In a small walking robot, an upright servo rocks a linkage. This part joins the servo's lower end to a block that carries the linkage's lower pivots.

Datum: middle of the servo's flat bottom face, z up.
- Servo: two flange faces at y = ±16 mm, each with M2 clearance holes at x = ±8, z = 2.5, and room for nuts behind them. From z = 7 up, the case stands out to y = ±19.
- Pivot block: its flat top lies at z = −3 and is 25 mm long in x. Four M2 screws rise from it at x = ±8, y = ±8, with their tips at z = −0.4.
- The servo's bottom must sit flat.
- Load: 12 N along x, either way, acting at z = −16.5.
- Dry indoor use; hand tools only.
- One a year.

The part has to grip two vertical flanges and a horizontal block, so it is a shallow U: a 3 mm plate, 25 × 37.2 mm, with a 2.5 mm tab up each side. One a year rules out a mould, and it prints in ABS with the tabs up.

The tabs stand 32.2 mm apart, which leaves 0.1 mm a side over the servo, and their inner edges are chamfered to lead it in. Each screw hole sits in a lobe of 4 mm radius, so 2.9 mm of plastic surrounds it.

The block's screws need nuts where the servo sits. Four hexagonal pockets, 2 mm deep, sink the 1.6 mm nuts 0.4 mm below the surface, and the servo's bottom stays flat on the plate. The pockets also stop the nuts turning while the screws are tightened from below. There is an 8 mm hole in the middle.

CAD program (CadQuery, mm):

```python
"""Foot frame."""

import math

import cadquery as cq

M2_CLEAR = 2.2
M2_NUT_AF = 4
NUT_PLAY = 0.25  # across the flats of a printed pocket
SERVO_TAIL = 38.5
SERVO_HALF = 16  # to its sides and to its flange faces
SERVO_TAIL_HOLE_X, SERVO_TAIL_HOLE_Y = -36, 8
LINK_BORE = 8
EDGE_BREAK, LEAD_IN = 0.3, 0.5
LEDGE_PLAY = 0.1
FRAME_W = 25
FOOT_T, FOOT_TAB_T, FOOT_LOBE_R = 3, 2.5, 4
FOOT_NUT_DEPTH, FOOT_HOLE = 2, 8
SIDES = (1, -1)


def hexagon(across_flats):
    r = across_flats / 2 / math.cos(math.pi / 6)
    return [(r * math.cos(i * math.pi / 3), r * math.sin(i * math.pi / 3)) for i in range(6)]


def nut_pocket(across_flats, depth):
    """The room for a nut, from its mouth at z = 0 downward, with a lead-in."""
    lead_in = (
        cq.Workplane("XY", origin=(0, 0, -EDGE_BREAK))
        .polyline(hexagon(across_flats + NUT_PLAY))
        .close()
        .workplane(offset=EDGE_BREAK)
        .polyline(hexagon(across_flats + NUT_PLAY + 2 * EDGE_BREAK))
        .close()
        .loft()
    )
    room = (
        cq.Workplane("XY", origin=(0, 0, -depth))
        .polyline(hexagon(across_flats + NUT_PLAY))
        .close()
        .extrude(depth - EDGE_BREAK)
    )
    return room.union(lead_in)


inner, hole_z, pocket = SERVO_HALF + LEDGE_PLAY, SERVO_TAIL + SERVO_TAIL_HOLE_X, nut_pocket(M2_NUT_AF, FOOT_NUT_DEPTH)
tab_holes = [(k * SERVO_TAIL_HOLE_Y, hole_z) for k in SIDES]

frame = cq.Workplane("XY").rect(FRAME_W, 2 * (inner + FOOT_TAB_T)).extrude(-FOOT_T)
for s in SIDES:
    plane = cq.Workplane("XZ", origin=(0, s * inner, 0))
    tab = plane.center(0, hole_z / 2).rect(FRAME_W, hole_z).extrude(-s * FOOT_TAB_T)
    lobes = (
        cq.Workplane("XZ", origin=(0, s * inner, 0))
        .pushPoints(tab_holes)
        .circle(FOOT_LOBE_R)
        .extrude(-s * FOOT_TAB_T)
    )
    holes = (
        cq.Workplane("XZ", origin=(0, s * inner, 0))
        .pushPoints(tab_holes)
        .circle(M2_CLEAR / 2)
        .extrude(-s * FOOT_TAB_T)
    )
    frame = frame.union(tab.union(lobes).cut(holes))

frame = (
    frame.edges("%CIRCLE")
    .filter(lambda e: e.radius() > M2_CLEAR and abs(abs(e.Center().y) - inner) < 0.01)
    .chamfer(LEAD_IN)
)

for x in SIDES:
    for y in SIDES:
        frame = frame.cut(pocket.translate((x * FOOT_HOLE, y * FOOT_HOLE, 0)))
frame = (
    frame.rarray(2 * FOOT_HOLE, 2 * FOOT_HOLE, 2, 2)
    .hole(M2_CLEAR)
    .pushPoints([(0, 0)])
    .hole(LINK_BORE)
)

result = frame
```
